A linear actuator is greased through a port in the side of its aluminium beam. The port is a round recess, 19 mm across and 8.5 mm deep, and a T-slot 7.2 mm deep and 10 mm wide inside runs straight across it. We need a liner that keeps dust and chips in the slot from reaching the port. In the middle of the recess floor is an M4 thread, shut by a button-head screw whose head is 7.6 mm across and sits on that floor; the screw must come out with the liner in place. Nothing may stand proud of the beam. The liner carries no load, works in a dusty shop, and 400 are needed a year.

The slot opens into the recess from two sides, so the liner has to be a full ring, nearly as deep as the recess. I make it a cup, 8.3 mm long. At the recess's whole depth of 8.5 mm it would stand proud of the beam by the thickness of the adhesive under its floor, and by any error in the two depths. Its length is held to ±0.05 mm, and I ask the beam's designer to hold the recess's depth to ±0.05 mm as well. At worst a cup of 8.35 mm then meets a recess of 8.45 mm, which leaves 0.1 mm for the adhesive, and the ring still shuts the slot but for a sliver at the beam's face, 0.3 mm at most.

Its outside is 18.94 mm, which leaves 0.06 mm in the recess for adhesive. The bore is 17 mm, so the wall is about 1 mm and most of the recess stays open for a key or a grease nozzle. A 1 mm floor stiffens the ring and gives the adhesive a flat face. Its 7.8 mm hole lets the 7.6 mm screw head through to its own seat, so the screw never clamps the cup.

A 0.5 mm bevel at the floor's edge leads it in. It is turned from 6061 bar: the shape is round throughout, and 400 a year would not repay a drawing tool.

The part in CadQuery (millimetres):

```python
"""Port cup."""

import cadquery as cq

LEAD_IN = 0.5
PORT_D = 19
PORT_DEPTH = 8.5
PORT_HOLE = 7.8
CUP_WALL, CUP_PLAY = 1, 0.06
CUP_L = PORT_DEPTH - 0.2  # room for the adhesive under the floor; CUP_L is held to ±0.05, and PORT_DEPTH must be too


def turned(profile):
    """A solid of revolution about Z from (radius, z) corners."""
    return cq.Workplane("XZ").polyline(profile).close().revolve(360, (0, 0), (0, 1))


r, inside = (PORT_D - CUP_PLAY) / 2, PORT_D / 2 - CUP_WALL

result = turned([(PORT_HOLE / 2, 0), (r - LEAD_IN, 0), (r, LEAD_IN), (r, CUP_L), (inside, CUP_L), (inside, CUP_WALL), (PORT_HOLE / 2, CUP_WALL)])
```
